This piece joins the beam support of a take-out robot to its pedestal. Datum: the middle of the joint face, x along the beam.

Below is a pedestal plate, 336 x 175 mm, with M12 threads at x ±152, y ±48. Two 10 mm dowels stand 10 mm proud of it at (-152, -22) and (152, 22).

Above, the support is welded on. Its two side plates stand at y 81 to 86 and -81 to -86, from x -130 to 167. Two cross walls, 5 mm thick, start at x -124 and x 128.

The joint takes 4 kN m tipping toward +x, and 0.7 kN m sideways at the same time. It must come apart for transport and go back in the same place. Indoor use; 500 a year.

The joint must carry the tipping moment and repeat its position. A flat plate does both: S235, so that it welds to the support, cut by laser to the pedestal's 336 x 175 outline.

Tipping pulls on the bolts at x -152. Lengthwise that is 4,000/0.32/2 = 6.3 kN each, and sideways 700/0.1355/2 = 2.6 kN, so the worst bolt takes 8.9 kN. It sits 28 mm from the cross wall. Over half the plate's width, 12 mm of steel sees 8,900 x 28 x 6/(87.5 x 12²) = 119 MPa. At 8 mm it would be 267 MPa, beyond yield.

The four bolt holes are 13.5 mm, so they locate nothing. The two 10 mm dowel holes do that, and their diagonal places use the full length. They are drilled and reamed after welding, because the heat moves the plate. A 0.5 mm lead-in on the joint face helps the dowels in.

The model, in build123d:

```python
"""Support flange."""

from build123d import *

RIGHT = (1, 0, 0)
BACK = (0, 1, 0)
UP = (0, 0, 1)
DOWN = (0, 0, -1)
BELOW = (Align.CENTER, Align.CENTER, Align.MAX)
BOTH = (-1, 1)
THREADS = {3: (0.5, 3.4, 5.5, 6.5, 2.5), 4: (0.7, 4.5, 7, 8, 3), 5: (0.8, 5.5, 8.5, 9.5, 4), 6: (1, 6.6, 10, 11, 5), 8: (1.25, 9, 13, 15, 6),
           10: (1.5, 11, 16, 18, 8), 12: (1.75, 13.5, 18, 20, 10), 20: (2.5, 22, 30, 33, 17)}
LEAD_IN = 0.5
FLANGE_DOWEL = 10
PLATE_T = 12
TOP_L = 336
FLANGE_BOLTS, FLANGE_DOWELS = [(i * 152, j * 48) for i in BOTH for j in BOTH], [(i * 152, i * 22) for i in BOTH]
BEAM_W = 175


def at(x=0, y=0, z=0, axis=UP, toward=None):
    """A place whose z points along axis, and whose x along toward."""
    toward = toward or (BACK if abs(axis[0]) > 0.9 else RIGHT)
    return Plane((x, y, z), x_dir=toward, z_dir=axis).location


def holes(points, axis, d, depth):
    """Plain holes from points on a face that looks along axis."""
    with Locations(*[at(*p, axis) for p in points]):
        Cylinder(d / 2, depth, align=BELOW, mode=Mode.SUBTRACT)


def cleared(points, axis, m, depth):
    holes(points, axis, THREADS[m][1], depth)


def seats(points, axis, d, depth):
    """Holes with a lead-in."""
    holes(points, axis, d, depth)
    with Locations(*[at(*p, axis) for p in points]):
        Cone(d / 2, d / 2 + LEAD_IN, LEAD_IN, align=BELOW, mode=Mode.SUBTRACT)


with BuildPart() as flange:
    with BuildSketch():
        RectangleRounded(TOP_L, BEAM_W, 3)
    extrude(amount=PLATE_T)
    cleared([(x, y, PLATE_T) for x, y in FLANGE_BOLTS], UP, 12, PLATE_T)
    seats([(x, y, 0) for x, y in FLANGE_DOWELS], DOWN, FLANGE_DOWEL, PLATE_T)

result = flange.part
```
